- First gear of a robot's forearm roll drive. Distances are from the motor's face.
- It sits on a motor shaft 11 mm across and 30 long. The shaft has a 4 mm wide key from 16 to 28 and, opposite, a flat 0.5 deep from 11 to its end. The end has no thread.
- It drives a wheel of 54 teeth, module 1, at 45 mm centres, with teeth from 18 to 28.
- Room: a chamber 44 across, from 10 to 32, with a shaft seal just below it.
- Torque is about 2 N m at peak, reversing; speed up to 5,100 rpm, in grease.
- 1,500 a year.

The centre distance settles the teeth: 2 × 45 − 54 = 36 at module 1, with tips 38 across inside the 44 chamber. Tooth load is small, 2 / 0.018 = 111 N. Wear at 5,100 rpm is what asks for hard flanks, so the gear is 16MnCr5, hobbed, case-hardened and ground.

The teeth are 10 wide, like the wheel's. Below them a hub of 22 runs from 11 to 18, staying 1 mm off the chamber's floor and its seal. It is smaller than the tooth roots, so the hob runs out over it.

The key takes the torque. As the shaft has no end thread, an M4 set screw in the hub holds the pinion lengthways. It bears on the flat opposite the key, 14.5 from the motor's face. Only the toothed length is hardened, which keeps the hub soft round that thread. The keyway runs right through, so it can be cut in one pass.

CAD program (build123d, mm):

```python
"""J4 pinion, on z along the motor's shaft; the motor's face is at z = 70."""

from math import acos, atan2, cos, degrees, pi, radians, sin, tan
from types import SimpleNamespace as Sizes
from build123d import *

LEAD_IN = 0.5
SLAB_CUTTER = 80
PITCH = {3: 0.5, 4: 0.7, 5: 0.8, 6: 1, 8: 1.25, 10: 1.5, 12: 1.75, 16: 2}
BACKLASH = 0.08
KEYS = {8: Sizes(w=3, length=10, sunk=1.8, way=1.4), 11: Sizes(w=4, length=12, sunk=2.5, way=1.8), 16: Sizes(w=5, length=14, sunk=3, way=2.3)}
MOTOR4 = Sizes(side=60, corner=80, pcd=70, m=4, flange=6, pilot=50, shaft=11, stub=30, key=22, stator=54, brake=72, length=96, cap=36, rotor=32)
CASING_FRONT = 70
J4_PLATE = 10
J4_PINION = 36
J4_GEARS = (88, 98)
X, Y, Z = Vector(1, 0, 0), Vector(0, 1, 0), Vector(0, 0, 1)


def facing(way, origin=(0, 0, 0), x=None):
    """A plane that looks along way."""
    return Plane(origin, x_dir=x or (Y if abs(Vector(way).X) > 0.9 else X), z_dir=way)


def polar(radius, angle):
    return radius * cos(radians(angle)), radius * sin(radians(angle))


def corners(w, h, r=0, x=0, y=0):
    return [(x - w / 2, y - h / 2, r), (x + w / 2, y - h / 2, r), (x + w / 2, y + h / 2, r), (x - w / 2, y + h / 2, r)]


def outline(points, inset=0):
    """A face through corners (x, y, radius), anticlockwise, with its sides moved in by inset."""
    spots, ends, edges = [Vector(p[0], p[1]) for p in points], [], []
    for k, (spot, point) in enumerate(zip(spots, points)):
        a, b = (spot - spots[k - 1]).normalized(), (spots[(k + 1) % len(spots)] - spot).normalized()
        turn = atan2(a.cross(b).Z, a.dot(b))
        spot += Z.cross(a + b) * (inset / (1 + a.dot(b)))
        radius = point[2] and max(point[2] - (inset if turn > 0 else -inset), 1)
        leg = radius * tan(abs(turn) / 2)
        ends.append((spot - a * leg, spot + b * leg, a if radius else None))
    for k, (start, end, way) in enumerate(ends):
        edges.append(Edge.make_line(ends[k - 1][1], start))
        if way is not None:
            edges.append(Edge.make_tangent_arc(start, way, end))
    return Face(Wire(edges))


def band(circles, inset=0):
    """The face inside a band stretched anticlockwise round circles (x, y, radius)."""
    circles = [(Vector(x, y), r - inset) for x, y, r in circles]
    pairs = list(zip(circles, circles[1:] + circles[:1]))
    normals = [degrees(atan2((q - p).Y, (q - p).X) - acos((r - s) / (q - p).length)) for (p, r), (q, s) in pairs]
    edges = []
    for k, ((p, r), (q, s)) in enumerate(pairs):
        wrap = (normals[k] - normals[k - 1]) % 360
        edges.append(Edge.make_three_point_arc(*(p + polar(r, normals[k] - wrap * f) for f in (1, 0.5, 0))))
        edges.append(Edge.make_line(p + polar(r, normals[k]), q + polar(s, normals[k])))
    return Face(Wire(edges))


def oblong(length, width, x=0, y=0):
    return band([(x + side * (length - width) / 2, y, width / 2) for side in (-1, 1)])


def polygon(points):
    return Face(Wire.make_polygon([Vector(*p) for p in points]))


def disc(d, x=0, y=0):
    return Face(Wire.make_circle(d / 2, Plane((x, y, 0))))


def prism(face, start, end, on=Plane.XY):
    return Solid.extrude(on.offset(start) * face, on.z_dir * (end - start))


def block(x, y, z):
    return Solid.make_box(x[1] - x[0], y[1] - y[0], z[1] - z[0], Plane((x[0], y[0], z[0])))


def turned(profile, on=Plane.XY):
    """A solid of revolution from corners (radius, height) or (radius, height, edge radius)."""
    return on * Solid.revolve(Plane.XZ * outline([(*p, 0)[:3] for p in profile]), 360, Axis.Z)


def gear_face(module, teeth, backlash=BACKLASH):
    """Involute teeth of 20 degrees, one of them on +X."""
    pitch = module * teeth / 2
    base, root, tip = pitch * cos(radians(20)), pitch - 1.25 * module, pitch + module
    involute = lambda r: tan(acos(base / r)) - acos(base / r)
    half = lambda r: degrees((pi * module / 2 - backlash) / (2 * pitch) + involute(pitch) - involute(max(r, base)))
    foot, edges = max(base, root), []
    for k in range(teeth):
        at = lambda r, side, tooth=k: polar(r, 360 * tooth / teeth + side * half(r))
        flank = [foot + (tip - foot) * f for f in (0, 0.1, 0.3, 0.6, 1)]
        edges += [Edge.make_line(at(root, -1), at(foot, -1))] if foot > root else []
        edges += [Edge.make_spline([at(r, -1) for r in flank]), Edge.make_line(at(tip, -1), at(tip, 1)), Edge.make_spline([at(r, 1) for r in flank[::-1]])]
        edges += [Edge.make_line(at(foot, 1), at(root, 1))] if foot > root else []
        edges.append(Edge.make_line(at(root, 1), at(root, -1, k + 1)))
    return Face(Wire(edges))


def tooth_gaps(module, teeth, start, end):
    return prism(disc(module * (teeth + 3)).cut(gear_face(module, teeth)).face(), start, end)


def keyway(d, start, end):
    return block((0, d / 2 + KEYS[d].way), (-KEYS[d].w / 2, KEYS[d].w / 2), (start, end))


def feature(kind, name, on, size, depth=0, at=((0, 0),), rise=0, core=0, through=False):
    return Sizes(kind=kind, name=name, on=on, size=size, depth=depth, at=list(at), rise=rise, core=core, through=through)


def tapped(name, on, m, depth, at, **more):
    return feature("tap", name, on, m, depth, at, **more)


def pilot_hole(cut):
    """Diameter and depth of the hole under a tap or reamer."""
    if cut.kind == "tap":
        return round(cut.size - PITCH[cut.size] + 0.01, 1), cut.core or cut.depth + (4 if cut.through else 2.5) * PITCH[cut.size]
    return round(cut.size) - 0.2, cut.depth + 1.5


def removed(cut):
    """The metal that a feature takes away."""
    solids = []
    for at in cut.at:
        if cut.kind == "slab":
            solids.append(prism(oblong(cut.size[0] + SLAB_CUTTER, SLAB_CUTTER, at[0], at[1] + (SLAB_CUTTER - cut.size[1]) / 2), -cut.depth, cut.rise, cut.on))
            continue
        if cut.kind in ("face", "pocket", "wall"):
            solids.append(prism(outline(corners(*cut.size, x=at[0], y=at[1])), -cut.depth, cut.rise, cut.on))
            continue
        if cut.kind == "slot":
            solids.append(prism(oblong(*cut.size, *at), -cut.depth, cut.rise + 0.01, cut.on))
            continue
        r, top = cut.size / 2, cut.rise + 0.01
        profile = [(0, -cut.depth), (r, -cut.depth), (r, top), (0, top)]
        if cut.kind == "groove":
            profile = [(max(x, cut.core / 2), z) for x, z in profile]
        if cut.kind == "seat":
            profile[2:3] = [(r, -LEAD_IN), (r + LEAD_IN, 0), (r + LEAD_IN, top)]
        if cut.kind in ("tap", "ream") and not cut.through:
            d, depth = pilot_hole(cut)
            profile[:1] = [(0, -depth - d / 2 * tan(radians(31 if cut.core else 20))), (d / 2, -depth), (d / 2, -cut.depth)]
        solids.append(turned(profile, cut.on.location * Pos(*at)))
    return solids


J4_BACK = CASING_FRONT + J4_PLATE


def lathe(outside, bore=()):
    return Sizes(outside=list(outside), bore=list(bore))


def stepped(steps, way):
    """Corners (radius, height) of a run of diameters; way is 1 outside and -1 in a bore."""
    points = []
    for k, (d, start, end) in enumerate(steps):
        r, edge = d / 2, d / 2 - way * LEAD_IN
        proud = [not 0 <= j < len(steps) or way * (d - steps[j][0]) > 1.5 for j in (k - 1, k + 1)]
        points += [(edge, start), (r, start + LEAD_IN)] if proud[0] else [(r, start)]
        points += [(r, end - LEAD_IN), (edge, end)] if proud[1] else [(r, end)]
    return points


def half_section(profile):
    outside = stepped(profile.outside, 1)
    bore = stepped(profile.bore, -1) or [(0, outside[0][1]), (0, outside[-1][1])]
    return Plane.XZ * polygon(outside + bore[::-1])


J4_PINION_PROFILE = lathe([(2 * MOTOR4.shaft, J4_BACK + 1, J4_GEARS[0]), (J4_PINION + 2, *J4_GEARS)], [(MOTOR4.shaft, J4_BACK + 1, J4_GEARS[1])])
J4_SET_SCREW = J4_GEARS[0] - 3.5
J4_PINION_CUTS = [tapped("set screw thread", facing(-X, (-MOTOR4.shaft, 0, J4_SET_SCREW)), 4, 8, [(0, 0)], through=True)]

with BuildPart() as pinion:
    revolve(half_section(J4_PINION_PROFILE), Axis.Z)
    add(removed(*J4_PINION_CUTS), mode=Mode.SUBTRACT)
    add(keyway(*J4_PINION_PROFILE.bore[0]), mode=Mode.SUBTRACT)
    add(tooth_gaps(1, J4_PINION, *J4_GEARS), mode=Mode.SUBTRACT, clean=False)

result = pinion.part
```
